Design the lower end of a panelboard's inner cover, which hides the feeder lugs. Datums: the door opening's lower edge, the centreline, and the front face of the breaker cover above.

- Breaker cover: 1.5 mm thick, lower edge 157 mm up; two 10-32 thread-forming screws 169 mm up, 105 mm each side. Brackets behind it start 203 mm up.
- Side channels: inner faces 269 mm apart. Each has a ledge that reaches 10 mm inward, 3 mm behind the face, with a 1.5 mm radius in the corner, and a flange that runs out to 153 mm from the centreline, 16 mm forward. Holes for 4.2 mm tapping screws 0.5 mm below the edge, 7 mm forward.
- Two supports: 14 to 44 mm up, 97 to 120 mm each side, tops 3 mm behind the face. No screws there.
- Door frame: 21.1 mm forward from 130.5 to 136 mm each side, then sloping back to 16.6 mm forward from 141 to 156 mm; below the opening, 22.6 mm forward. It may sit 3 mm off.
- Live screws: 29 mm behind the face; keep 12.7 mm of air.

A hand pushes with 100 N midway between the supports. Indoors, visible; 4,000 a year.

This piece is a floor over the lugs, a wall at its lower end and a flange that closes the gap to the door frame. All three fold from one 1.5 mm DC01 sheet on the turret press and brake, which suits 4,000 a year; paint follows because it shows.

The floor lies directly behind the breaker cover and laps it by 22 mm, which takes in the two screws. Drawn collars give these 3 mm of thread, nearly four turns instead of two. The floor rests on the supports and keeps 26 mm from the live screws. It is 265.6 mm wide, to clear the channels' inner corners.

The 23.5 mm high wall stiffens the end: 100 N over 194 mm gives 4,850 N mm, and on the wall alone 4,850 / 138 mm³ = 35 MPa.

The flange stops 0.6 mm behind the frame's sides and laps each by 2.3 mm. With the frame 3 mm off, one side misses it by 0.7 mm; the other side still keeps the unscrewed end from lifting, and so do the channels, which are screwed to it and lie 0.6 mm behind the frame further out. The flange runs 8 mm below the opening's edge. A tab bent from each end of the wall takes the channel's screw.

The model, in CadQuery:

```python
"""Blank cover. Hides the main lugs, and laps under the breaker cover.

It is drawn upside down: -y is up, and y = 0 lies 11 mm above the door opening's lower edge. z = 0 is the breaker cover's front face.
"""

import cadquery as cq

RELIEF = 1.6
NO10_PILOT = 4.4
SHEET_PILOT = 3.3
COLLAR_H = 1.5  # drawn collars lengthen the threads in sheet
STACK_Y = 73
FACE_Z, FRONT_T = 124, 1.5
FRONT_W = 269  # between the side channels
FRONT_END, SEAM_Y = 413, -267  # from the panelboard's middle: to this piece's wall, and to the breaker cover's lower edge
FRONT_SCREW_X = 105
TIE_DY = 328
END_TOP = 144.5
END_FLANGE = 19
SEAM_LAP = 22
TAB_Z, TAB_H, TAB_SCREW = 131, 10, 11.5

END_W = FRONT_W - 2 * FRONT_T - 0.4  # clear of the side channels' bends
TAB_ROOT = FRONT_W / 2 - 2.5 * FRONT_T
BOTTOM_FLOOR = (FRONT_END + SEAM_Y + SEAM_LAP, TIE_DY - STACK_Y - FRONT_END)


def end_wall(floor_l, screw_y):
    """The inner cover's lower end: a floor toward -y with two screw collars, a wall on y = 0, a flange, and a tab for each side channel."""
    t = FRONT_T  # also the inside radius of each bend
    top = END_TOP - FACE_Z
    tab_z = TAB_Z - FACE_Z
    side = FRONT_W / 2

    end = (
        cq.Workplane("YZ")
        .moveTo(-floor_l, -2 * t)
        .lineTo(-t, -2 * t)
        .tangentArcPoint((t, 0), relative=False)
        .lineTo(t, top - 2 * t)
        .tangentArcPoint((2 * t, top - t), relative=False)
        .lineTo(END_FLANGE, top - t)
        .lineTo(END_FLANGE, top)
        .lineTo(2 * t, top)
        .tangentArcPoint((0, top - 2 * t), relative=False)
        .lineTo(0, 0)
        .tangentArcPoint((-t, -t), relative=False)
        .lineTo(-floor_l, -t)
        .close()
        .extrude(END_W / 2, both=True)
    )

    # bend reliefs
    relief_l = FRONT_W - 2 * TAB_ROOT
    wall = cq.Workplane("XZ", origin=(0, 0, tab_z))
    slots = wall.rarray(FRONT_W, TAB_H + RELIEF, 2, 2).slot2D(relief_l + RELIEF, RELIEF).extrude(-t)
    notches = wall.pushPoints([(-side, 0), (side, 0)]).rect(relief_l, TAB_H).extrude(-t)
    end = end.cut(slots).cut(notches)

    tabs = (
        cq.Workplane("XY", origin=(0, 0, tab_z - TAB_H / 2))
        .moveTo(-side, END_FLANGE)
        .lineTo(-side, 2 * t)
        .tangentArcPoint((-side + 2 * t, 0), relative=False)
        .lineTo(side - 2 * t, 0)
        .tangentArcPoint((side, 2 * t), relative=False)
        .lineTo(side, END_FLANGE)
        .lineTo(side - t, END_FLANGE)
        .lineTo(side - t, 2 * t)
        .tangentArcPoint((side - 2 * t, t), relative=False)
        .lineTo(-side + 2 * t, t)
        .tangentArcPoint((-side + t, 2 * t), relative=False)
        .lineTo(-side + t, END_FLANGE)
        .close()
        .extrude(TAB_H)
    )
    tab_holes = (
        cq.Workplane("YZ")
        .center(TAB_SCREW, tab_z)
        .circle(SHEET_PILOT / 2)
        .extrude(side + 1, both=True)
    )
    end = end.union(tabs).cut(tab_holes)

    screws = [(-FRONT_SCREW_X, screw_y), (FRONT_SCREW_X, screw_y)]
    collars = (
        cq.Workplane("XY", origin=(0, 0, -2 * t))
        .pushPoints(screws)
        .circle((NO10_PILOT + t) / 2)
        .extrude(-COLLAR_H)
    )
    pilots = (
        cq.Workplane("XY", origin=(0, 0, -t))
        .pushPoints(screws)
        .circle(NO10_PILOT / 2)
        .extrude(-t - COLLAR_H)
    )
    return end.union(collars).cut(pilots)


result = end_wall(*BOTTOM_FLOOR)
```
